A small motor's steel can stands 0.8 mm above a live circuit board. Keep the two from touching electrically if the board flexes, at 8.4 V and up to about 85 °C.

All positions are from the motor's axis, on its flat rear face, Ø17 mm with a 0.3 mm chamfer. Three phase pins, Ø0.8 mm, stand at x 6.0, y 0 and ±2.6. Five sensor pins, Ø0.4 mm, stand at x −6.6, spaced 1.27 mm about y 0. All of them run straight down into the board and are soldered there. The rotating shaft ends 0.3 mm inside the rear face. The part goes on before the board does. 7,000 motors a year.

With 0.8 mm between can and board, a self-adhesive PET film of 0.2 mm leaves 0.6 mm of air. It is stuck to the motor, so it is in place before the board hides it.

The disc is Ø16.4 mm, the size of the flat part of the face, so that its edge does not lift over the chamfer. It needs no hole in the middle, because the shaft ends short of it.

Eight small pin holes would have to be threaded over the pins one by one. Two notches open to the rim do the same job and are quick to place. Each is 7 mm wide and starts 0.6 mm inside its row of pins, which leaves 0.2 mm beside the phase pins and 0.4 mm beside the sensor pins. Their corners are rounded to 0.5 mm for the die.

CAD program (CadQuery, mm):

```python
"""Motor insulator. Film on the motor's rear face; origin on the motor's axis, in the film's face toward the board. The motor's face is at z = 0.2."""

import cadquery as cq

OUT_X = -10
OUT_CENTRES, PIN_CENTRES = 10.5, 9
CENTRE_X = OUT_X + OUT_CENTRES
MOTOR_X = CENTRE_X + PIN_CENTRES
INSULATOR_T, INSULATOR_PLAY = 0.2, 0.3
FILM_NOTCH_W, FILM_NOTCH_PLAY, FILM_NOTCH_R = 7, 0.6, 0.5  # the motor's film is notched this far round each row of pins
MOTOR_D = 17
PHASE_PINS = [(MOTOR_X + 6, y) for y in (-2.6, 0, 2.6)]
HALL_PINS = [(MOTOR_X - 6.6, 1.27 * k) for k in range(-2, 3)]


def insulator():
    """A disc about the motor's axis, notched for the phase pins and the Hall pins."""
    film = cq.Workplane("XY").circle(MOTOR_D / 2 - INSULATOR_PLAY).extrude(INSULATOR_T)
    for side, pins in ((1, PHASE_PINS), (-1, HALL_PINS)):
        x = pins[0][0] - MOTOR_X + side * (MOTOR_D / 2 - FILM_NOTCH_PLAY)
        notch = (
            cq.Workplane("XY")
            .box(MOTOR_D, FILM_NOTCH_W, 4 * INSULATOR_T)
            .edges("|Z")
            .fillet(FILM_NOTCH_R)
            .translate((x, 0, 0))
        )
        film = film.cut(notch)
    return film


result = insulator()
```
